- Job: floor, rear wall and control consoles of a model loader's cab. It hides the electronics below.
- Datum: the rear pair of fixing screws; x forward, z up.
- Cab sides: 62 mm apart inside. M2 thread-forming screws come through them at (0, 0) and (28, 0) and reach 4.7 mm inward.
- Seat: 34 mm wide, standing on a level floor from x = -6 to 21 at z = -5.2.
- Below: wires reach z = -8 as far as x = 27, and z = -15.5 ahead of x = 30. The receiver's aerials lie among them and must not be screened.
- Behind: an oil tank, with its front at x = -15 and its top at z = 16.8.
- In front: the cab's front wall, which leans back; its inner face is at x = 44.5 where z = -13.2.
- Two joysticks must be visible through the windows.
- Loads: handling only. Number: 300 a year.

The aerials rule out a metal floor. Nylon PA12 lets the signal through, and powder printing makes floor, wall, consoles and joysticks in one piece without a mould.

The base is a 2 mm shell that steps with what lies beneath it. It passes over the tank, drops in front of it, runs level over the receiver's wires and steps down again at x = 30 for the footwell. At 61.4 mm wide it has 0.3 mm on each side between the cab sides. Powder printing holds about ±0.3 mm on this width, so the widest part, at 61.7 mm, still has 0.15 mm on each side. With a gap of only 0.1 mm, a 61.8 mm part can come out 62.1 mm wide and jam.

The consoles are 12 mm wide and leave 37.4 mm for the seat. They also give the screws their depth: 1.6 mm holes, 5.5 mm deep, in which M2 screws form a thread. Between the screws they are hollow from below. The joysticks have 3.6 mm stems, thick for their scale, so that they survive cleaning and handling.

CAD program (CadQuery, mm):

```python
"""Cab interior. The rear fixing screws, the brief's datum, lie at x = 105, z = 81.2 here; y = 0 is the middle of the cab."""

import cadquery as cq

FORMED = 0.8  # pilot hole in nylon for a bolt that forms its own thread, in diameters

SHEET = 1.5  # thickness of the cab sides
CAB_Y = 32.5
CAB_IN = CAB_Y - SHEET
TUB_SCREWS = [(105, 81.2), (133, 81.2)]
TUB_Z, TUB_STEP = 76, 135

half = CAB_IN - 0.3  # powder printing holds about 0.3 either way on the full width

tub = (
    cq.Workplane("XZ")
    .moveTo(82, 104)
    .lineTo(91, 104)
    .tangentArcPoint((1, -1))
    .lineTo(92, TUB_Z + 1)
    .tangentArcPoint((3, -3))
    .lineTo(TUB_STEP - 1, TUB_Z - 2)
    .tangentArcPoint((1, -1))
    .lineTo(TUB_STEP, 69)
    .tangentArcPoint((3, -3))
    .lineTo(147, 66)
    .lineTo(147, 68)
    .lineTo(TUB_STEP + 3, 68)
    .tangentArcPoint((-1, 1))
    .lineTo(TUB_STEP + 2, TUB_Z - 3)
    .tangentArcPoint((-3, 3))
    .lineTo(95, TUB_Z)
    .tangentArcPoint((-1, 1))
    .lineTo(94, 103)
    .tangentArcPoint((-3, 3))
    .lineTo(82, 106)
    .close()
    .extrude(half, both=True)
)

# consoles
console = (
    cq.Workplane("XZ", origin=(0, half, 0))
    .polyline([(93, TUB_Z - 1), (137, TUB_Z - 1), (137, 84.5), (93, 84.5)])
    .close()
    .extrude(12)
    .edges("|Y and >X and >Z")
    .fillet(2)
    .pushPoints(TUB_SCREWS)
    .circle(FORMED)
    .cutBlind(5.5)
)

# joysticks
stick = cq.Workplane("XY", origin=(127, 24, 84)).circle(3.6 / 2).extrude(5.5)
knob = cq.Workplane("XY", origin=(127, 24, 90)).sphere(2.4)
console = console.union(stick).union(knob)

pockets = (
    cq.Workplane("XY", origin=(0, 0, TUB_Z - 3))
    .pushPoints([(119, half - 6), (119, 6 - half)])
    .rect(18, 8)
    .extrude(82.5 - (TUB_Z - 3))
)

result = tub.union(console).union(console.mirror("XZ")).cut(pockets)
```
